- Holds a small motor upright beside a belt-driven shaft, and lets the belt be tensioned. One per instrument, 1,500 a year.
- Datum: motor axis; x points to the driven shaft, 50.4 mm away.
- The motor hangs below: body 42 mm across, a 16 mm centring boss 2 mm high, four M3 threads on a 25 mm circle at 45° to x.
- Four fixed posts with M4 threads carry the plate from below, at (±19, ±19).
- The motor must move about 2 mm either way along x.
- Belt pull is up to 20 N along x, 13.5 mm above the plate's underside.
- Dry, inside the case.

A flat plate is enough if the adjustment is cut into it. Four slots, 4.5 mm wide and 4 mm between end centres, let the plate slide 2 mm either way on its posts with the motor fixed to it. The motor's own holes can then be plain 3.4 mm rounds, and a 16.3 mm hole centres its boss.

Mild steel 2 mm thick matches the boss height, so the boss ends flush with the plate. The belt's moment is 20 x 13.5 = 270 N·mm. Across the centre hole 35.7 mm of width remains, which gives about 11 MPa.

Everything is one laser contour with no bends or threads, then zinc plated. The outline is 56 x 52 mm with 4 mm corners, which leaves 4.75 mm of metal outside the slots.

CAD program (OpenSCAD, mm):

```openscad
// Motor plate.

$fn = 96;

MOTOR_PLATE = 52;
MOTOR_PLATE_T = 2;
MOTOR_POST = 19;
MOTOR_PCD = 25;
MOTOR_SLOT = 4;
MOTOR_HOLES = [for (i = [-1, 1], j = [-1, 1]) [i * MOTOR_PCD / sqrt(8), j * MOTOR_PCD / sqrt(8)]];

module rounded_rectangle(width, height, r) {
    offset(r = r)
        square([width - 2 * r, height - 2 * r], center = true);
}

module slot(length, d) {
    hull()
        for (x = [-length / 2, length / 2])
            translate([x, 0])
                circle(d = d);
}

// the slots set the belt's tension
linear_extrude(height = MOTOR_PLATE_T)
    difference() {
        rounded_rectangle(MOTOR_PLATE + MOTOR_SLOT, MOTOR_PLATE, 4);
        circle(r = 8.15);
        for (p = MOTOR_HOLES)
            translate(p)
                circle(r = 1.7);
        for (x = [-MOTOR_POST, MOTOR_POST], y = [-MOTOR_POST, MOTOR_POST])
            translate([x, y])
                slot(MOTOR_SLOT, 4.5);
    }
```
